Inside the crane's boom we need cross plates that stop the thin box from going out of square.

The box is welded from 4 mm aluminium sheet and measures 172 × 142 mm inside, with long seams in all four corners. The plates stand square to its length, 600, 980 and 1,340 mm from the shoulder. One of the 172 mm sides is put on last, so nobody can reach that edge of the plate afterwards.

When the turret starts hard, the hanging camera head twists the boom with about 200 N m. No cable runs inside. Every gram here is also a load on the shoulder drive. Nine a year.

A plate that touches all four walls keeps the corners at right angles, and that is all it has to do. It is laser cut from 4 mm 5052-H32, an alloy that welds readily and matches the walls' thickness.

The outline is 172 × 142 mm, the box's full inside. The corners are cut off by 6 mm, so they stand clear of the long seams. The plate is welded to the three walls that are there first; the last side only closes against it.

A 90 mm hole in the middle takes out about 70 g of some 260 g. At its narrowest the remaining frame is 26 mm wide, so the plate still braces each corner. The piece is the same whichever way round it is put in, and one drawing serves all three places.

CAD program (FreeCAD, mm):

```python
"""Diaphragm. Keeps the boom's section square"""

import FreeCAD as App
import Part
from FreeCAD import Vector

BOOM_W = 150
BOOM_D = 180
BOOM_T = 4

x, y = BOOM_D / 2 - BOOM_T, BOOM_W / 2 - BOOM_T
corners = [(6 - x, -y), (x - 6, -y), (x, 6 - y), (x, y - 6), (x - 6, y), (6 - x, y), (-x, y - 6), (-x, 6 - y)]
outline = Part.makePolygon([Vector(*c, 0) for c in corners + corners[:1]])
web = Part.Face(outline).extrude(Vector(0, 0, BOOM_T))
web = web.cut(Part.makeCylinder(90 / 2, BOOM_T))

result = web
Part.show(result)
```
